Freshly ironed shirts hang on a bar inside the door of a wall cabinet. Design the bar.

- It is held to the door's inner face by two clips, which will be formed to suit it. The clips are 280 apart and 29 high. Take the middle of their height as the datum.
- Load: 20 N of shirts, anywhere along the bar.
- A hanger's hook must pass between bar and door: at least 40 clear.
- With the door shut, the bar enters the cabinet between a ceiling 37 above the datum and the tip of a folded ironing board 30 below it.
- Lifting a hanger off must not pull the bar up out of its clips.
- Indoors, with some steam.
- 3,000 a year; the shop has a wire former.

One length of 6 mm bright-drawn S355 rod does the whole job, bent on the wire former and zinc plated. The bar runs 50 mm out from the door, which leaves 47 clear for hooks, and 23 above the datum, between the ceiling and the board's tip.

At each end the rod turns back to the door and then down along it as a leg. The leg is straight for just under 30 mm, so a 29 mm clip fits between its two bends. The upper bend sits on the clip and carries the weight. Below the clip the rod kicks out at 45 degrees, so it can't be lifted out.

With 20 N in the middle, the stress is 20 x 280 / 4 / 21.2 = 66 MPa, far below the steel's 355. All bends have the same 8 mm centreline radius.

CAD program (FreeCAD, mm):

```python
"""Garment bar: x along it, y up, z out from the door's inner face.

The origin is on that face, midway between the clips and level with the bar's long run: 23 above the brief's datum.
"""

import math

import FreeCAD as App
import Part
from FreeCAD import Vector

BAR_D = 6
BAR_R = 8
BAR_HALF = 140
BAR_OUT = 50
BAR_LEG = 41
BAR_TOE = 7
BAR_END = [
    (BAR_HALF, -BAR_LEG - BAR_TOE, BAR_D / 2 + BAR_TOE),
    (BAR_HALF, -BAR_LEG, BAR_D / 2),
    (BAR_HALF, 0, BAR_D / 2),
    (BAR_HALF, 0, BAR_OUT),
]
BAR_PATH = [*BAR_END, *[(-x, y, z) for x, y, z in reversed(BAR_END)]]

points = [Vector(*p) for p in BAR_PATH]
edges = []
start = points[0]
for before, corner, after in zip(points, points[1:], points[2:]):
    back = (before - corner).normalize()
    ahead = (after - corner).normalize()
    half_angle = back.getAngle(ahead) / 2
    setback = BAR_R / math.tan(half_angle)
    bend_start = corner + back * setback
    bend_mid = corner + (back + ahead).normalize() * (BAR_R / math.sin(half_angle) - BAR_R)
    bend_end = corner + ahead * setback
    edges.append(Part.LineSegment(start, bend_start).toShape())
    edges.append(Part.Arc(bend_start, bend_mid, bend_end).toShape())
    start = bend_end
edges.append(Part.LineSegment(start, points[-1]).toShape())
path = Part.Wire(edges)

profile = Part.Wire(Part.Circle(points[0], points[1] - points[0], BAR_D / 2).toShape())

result = path.makePipeShell([profile], True, False, 1)
Part.show(result)
```
